Each corner of a driverless sweeper has a roller that lets it slide along a wall instead of scraping it. The roller turns on a fixed upright 12 mm steel pin, in a slot 32 mm high between two aluminium arms. The arms reach 38 mm out from the pin toward the wall, and the slot is closed 62 mm behind it.

Two M4 cap screws, with heads 7 mm across, sit in the upper arm, 17.7 and 29.5 mm from the pin's axis at the front corners and 24.7 and 34.2 mm at the rear. A hex key must reach them from below, through 8.5 mm holes in the lower arm, with the roller in place. The machine can press a roller against a wall with 2.5 kN. There is grit and rain and no one to grease it; 1,200 are needed a year.

Running dry on steel, in the wet and without marking walls, points to acetal. It is turned from bar, and the key holes are drilled in a jig.

The diameter is 108 mm: 16 mm proud of the arms and 8 mm clear of the slot's back. The bore is 12.2 mm. Over the 31.6 mm hub, 2.5 kN presses 2,500/(12 × 31.6) = 6.6 MPa, which acetal carries at the slow turning of a wall contact.

Only the hub, 24 mm across at its faces, comes within 0.2 mm of the arms. The rest is 2 mm lower on each side, so grit does not jam it. The roller's own 54 mm radius carries it over rough upright joints in a wall. The rim's edges have a 12 mm radius, so they do not catch on a ledge when the machine bobs up and down.

Two 16 mm holes lie 22 and 32 mm from the axis, on opposite sides. Turning the roller brings one under each screw, so the screws come out without pulling the pin. The outer hole still leaves 14 mm of rim.

The part in build123d (millimetres):

```python
"""Guard roller."""

import math
from build123d import *

GUARD_D = 108
FORK_SLOT = (423, 455)
KEY_HOLES, KEY_HOLE_D = [(22, 0), (-32, 0)], 16  # the roller is turned until one lies under a screw in the upper arm


def outline(points, radius=0):
    """A polygon; a third number rounds that corner, or radius all of them."""
    corners, edges = [Vector(p[0], p[1]) for p in points], []
    if sum(a.cross(b).Z for a, b in zip(corners, corners[1:] + corners[:1])) < 0:
        return outline(points[::-1], radius)
    for k, (p, here) in enumerate(zip(points, corners)):
        back, on, r = (corners[k - 1] - here).normalized(), (corners[(k + 1) % len(points)] - here).normalized(), p[2] if len(p) > 2 else radius
        half = math.acos(back.dot(on)) / 2
        edges.append([here + back * r / math.tan(half), here + (back + on).normalized() * r * (1 / math.sin(half) - 1), here + on * r / math.tan(half)] if r else [here])
    arcs = [[Edge.make_three_point_arc(*e)] if len(e) > 1 else [] for e in edges]
    lines = [[Edge.make_line(a[-1], b[0])] if (a[-1] - b[0]).length > 1e-6 else [] for a, b in zip(edges, edges[1:] + edges[:1])]
    return Face(Wire([e for arc, line in zip(arcs, lines) for e in arc + line]))


def disc(centre, d):
    return Face(Wire.make_circle(d / 2, Plane((*centre, 0))))


def pad(plane, faces, start, end, mode=Mode.ADD):
    """Extrudes one sketch, or several, between two heights over a plane."""
    extrude([plane.offset(start) * face for face in (faces if isinstance(faces, list) else [faces])], end - start, dir=plane.z_dir, mode=mode)


def pocket(plane, faces, start, end):
    pad(plane, faces, start, end, Mode.SUBTRACT)


def holes(plane, d, centres, start, end):
    pocket(plane, [disc(c, d) for c in centres], start, end)


TOP = Plane.XY
SIDE = Plane.XZ

half = (FORK_SLOT[1] - FORK_SLOT[0]) / 2 - 0.2
with BuildPart() as roller:
    revolve(SIDE * outline([(6.1, -half), (12, -half), (14, 2 - half), (GUARD_D / 2, 2 - half, 12), (GUARD_D / 2, half - 2, 12), (14, half - 2), (12, half), (6.1, half)]), Axis.Z)
    holes(TOP, KEY_HOLE_D, KEY_HOLES, -half, half)

result = roller.part
```
